This shaft swings a robot's arm. Positions run outwards from the outer face of the outer bearing's inner ring, in mm.
- Bearings 20 × 32 × 7 at −7 to 0 and −30 to −23. The outer one is to be pressed on, the inner one slides on.
- Encoder ring, 20 bore, −47.5 to −30, with a set screw.
- Gear, 20 bore, 8 to 27, set screw at 22.5. Arm hub, 20 bore, 59 to 84, set screw at 71.5. Both have a 4 mm keyway and take M5 set screws a quarter turn from it.
- Torque from gear to hub: 11 N m. A visitor's pull of 100 N acts 100 mm outside the outer bearing.
- A 3 mm cable must run along the axis and twist through 120°.
- Indoors. 100 a year.

The cable decides the shape: the shaft is hollow, with a 12 mm bore that leaves the lead free to twist. It is turned from C45 steel and drilled from both ends.

- Length 132 mm, from −48 to 84.
- A collar, 23.5 across and 8 long, stands between outer bearing and gear and locates both.
- The pressed seat is 20.01 mm. The other seats are 19.98, so their parts slide on.
- Seats for 4 × 16 keys, 2.5 deep, carry the torque: 11 N m / 10 mm = 1.1 kN. On 12 × 2.5 mm of seat wall that is 37 MPa.
- Flats 1 mm deep under the M5 set screws keep their burrs off the sliding fits.

At the outer bearing the visitor's pull gives 10 N m on 684 mm³, or 15 MPa. The thinnest place is under the keys, where 1.5 mm of wall remains. At these stresses I accept it.

The part in build123d (millimetres):

```python
"""Shoulder shaft. Hollow, for the elbow's lead, with a key seat and a set screw's flat for the gear, and again for the hub.

z runs outwards from the robot's middle; the brief's zero, the outer face of the outer bearing's inner ring, is at z = 92."""

from build123d import *

LEFT = (1, 0, 0)
GEAR_WIDTH = 10
GEAR_GAP = 2
SIDE_X = 90
SIDE_T = 8
SIDE_OUT = SIDE_X + SIDE_T
SHAFT_FLAT = 1
ARM_HUB_X = 151
ARM_HUB = (35, 45, 25)
GEAR_SET_Z, FLAT_WIDTH = GEAR_WIDTH + 4.5, 8
SHOULDER_FLATS = (SIDE_OUT + GEAR_GAP + GEAR_SET_Z, ARM_HUB_X + ARM_HUB[2] / 2)
SHOULDER_KEY = (4, 16, 2.5)
SHOULDER_KEYS_Z = (SIDE_OUT + GEAR_GAP + 10, SHOULDER_FLATS[1])
SHOULDER_SHAFT = [(13, 44), (19, 44), (19.98, 44.5), (19.98, 84.5), (20.01, 85), (20.01, 92), (23.5, 92), (23.5, 100), (19.98, 100), (19.98, 175.5), (19, 176), (13, 176), (12, 175.5), (12, 44.5)]


def block(xs, ys, zs, mode=Mode.ADD):
    """A box between two limits on each axis."""
    with Locations(tuple(sum(v) / 2 for v in (xs, ys, zs))):
        Box(*(abs(v[1] - v[0]) for v in (xs, ys, zs)), mode=mode)


def outline(*corners):
    """A face through corners (x, y), or (x, y, radius) where they are round."""
    face = Face(Wire.make_polygon([c[:2] for c in corners]))
    for x, y, *radius in corners:
        if radius:
            face = face.fillet_2d(radius[0], [face.vertices().sort_by_distance((x, y, 0))[0]])
    return face if face.normal_at().Z > 0 else -face


def turned(profile):
    """The half section of a turned piece, from its corners (diameter, z)."""
    return Plane.XZ * outline(*((d / 2, z) for d, z in profile))


def key_seat(key, z, shaft=20):
    """The floor of a key's seat in a shaft along z; it faces +x."""
    with BuildSketch() as s:
        SlotOverall(key[1], key[0], rotation=90)
    return Plane.YZ.offset(shaft / 2 - key[2]) * Pos(0, z) * s.sketch.face()


with BuildPart() as p:
    revolve(turned(SHOULDER_SHAFT), Axis.Z)
    for z in SHOULDER_FLATS:
        block((-10, 10), (SHAFT_FLAT - 10, -11), (z - FLAT_WIDTH / 2, z + FLAT_WIDTH / 2), Mode.SUBTRACT)
    extrude([key_seat(SHOULDER_KEY, z) for z in SHOULDER_KEYS_Z], 5, dir=LEFT, mode=Mode.SUBTRACT)

result = p.part
```
